One spring must return two moulded trip levers in each pole of a 63 A breaker. Take the latch pivot as origin, with z measured from the latch's side face. Round the pivot the latch has a 4.4 mm hub, 2 mm high, and at (-7.5, 1.5) a 5.4 mm boss, 2.9 mm high. The pawl's 1.6 mm peg covers z 0.6 to 2.9. It stands at (-0.8, 4.0) when latched and moves to (3.9, 4.2) on a trip, while the boss turns 8.5° anticlockwise about the pivot. The spring pushes the boss clockwise and the peg anticlockwise, with about 1.7 N mm when latched. The case wall is at z 3.2. Expect 3,000 transfers in dry air at -5 to 40 °C. We need 200,000 a year.

Boss and peg can both be reached from the latch's hub, so a single coil there can push both, one with each leg. I coil it from 0.3 mm spring steel wire.

The 4.8 mm inside diameter leaves 0.2 mm round the hub. A trip opens the coil further, so it does not grip the hub. About 3.37 turns give the angle between boss and peg. At 0.45 mm pitch the coil is 1.8 mm high, inside the 3.2 mm available.

The boss is touched 7.6 mm along its leg, which is 9 mm long. The peg slides from 3.8 to 5.5 mm along the other, so that one is 6 mm long and stays behind the peg.

I preload it by 70°. The program draws the spring latched, and wound to that shape it would have no preload. It must be wound with 70° more, which is about 3.57 turns at 4.5 mm inside diameter and still passes over the hub. A trip adds about 70°, or 2.44 rad in all: 206,000 MPa x 0.000398 mm⁴ / 59 mm x 2.44 = 3.4 N mm. Divided by a section modulus of 0.00265 mm³, that is about 1,280 MPa, which calls for hard spring wire.

CAD program (FreeCAD, mm):

```python
"""Latch spring, drawn as fitted and latched, not as wound.

Its axis is the latch pivot. z = 0 is the middle of the boss leg's wire, 0.4 mm above the latch's side face.
In place the spring is turned 260.7 degrees anticlockwise from the way it is drawn here.
"""

import FreeCAD as App
import Part
from FreeCAD import Vector
from math import asin, atan2, cos, degrees, hypot, radians, sin


def turned(point, angle, about=(0, 0)):
    """A point of a piece that is turned by angle and has its origin at about."""
    c, s = cos(radians(angle)), sin(radians(angle))
    return about[0] + c * point[0] - s * point[1], about[1] + s * point[0] + c * point[1]


def bearing(a, b):
    return degrees(atan2(b[1] - a[1], b[0] - a[0]))


PAWL = (1.3, 10.3)
PAWL_TILT = bearing((0, 0), PAWL) - 90
PAWL_PEG = turned((-1.3, -6.5), PAWL_TILT, PAWL)
PAWL_PEG_R = 0.8
TRIP_BAR = (-7.5, 1.5)
SOCKET_R = 2.7
HAIR_D = 0.3
HAIR_R = 2.55
HAIR_PITCH = 0.45
HAIR_LEGS = (9, 6)
HAIR_IN, HAIR_OUT = (bearing((0, 0), at) + way * degrees(asin((HAIR_R - HAIR_D / 2 - r + 0.03) / hypot(*at))) for at, r, way in ((TRIP_BAR, SOCKET_R, -1), (PAWL_PEG, PAWL_PEG_R, 1)))
HAIR_TURNS = 4 + (HAIR_OUT - HAIR_IN - 180) / 360
d = HAIR_D
r = HAIR_R
pitch = HAIR_PITCH
turns = HAIR_TURNS
legs = HAIR_LEGS

coil = Part.makeHelix(pitch, pitch * turns, r).Edges[0]
start = coil.valueAt(coil.FirstParameter)
end = coil.valueAt(coil.LastParameter)
angle = radians(360 * turns)
first = Vector(0, 1, 0)
last = Vector(-sin(angle), cos(angle), 0)

lead = Part.makeLine(start - first * legs[0], start)
tail = Part.makeLine(end, end + last * legs[1])
path = Part.Wire([lead, coil, tail])
profile = Part.Wire([Part.Circle(start - first * legs[0], first, d / 2).toShape()])
wire = path.makePipeShell([profile], True, True)

result = wire
Part.show(result)
```
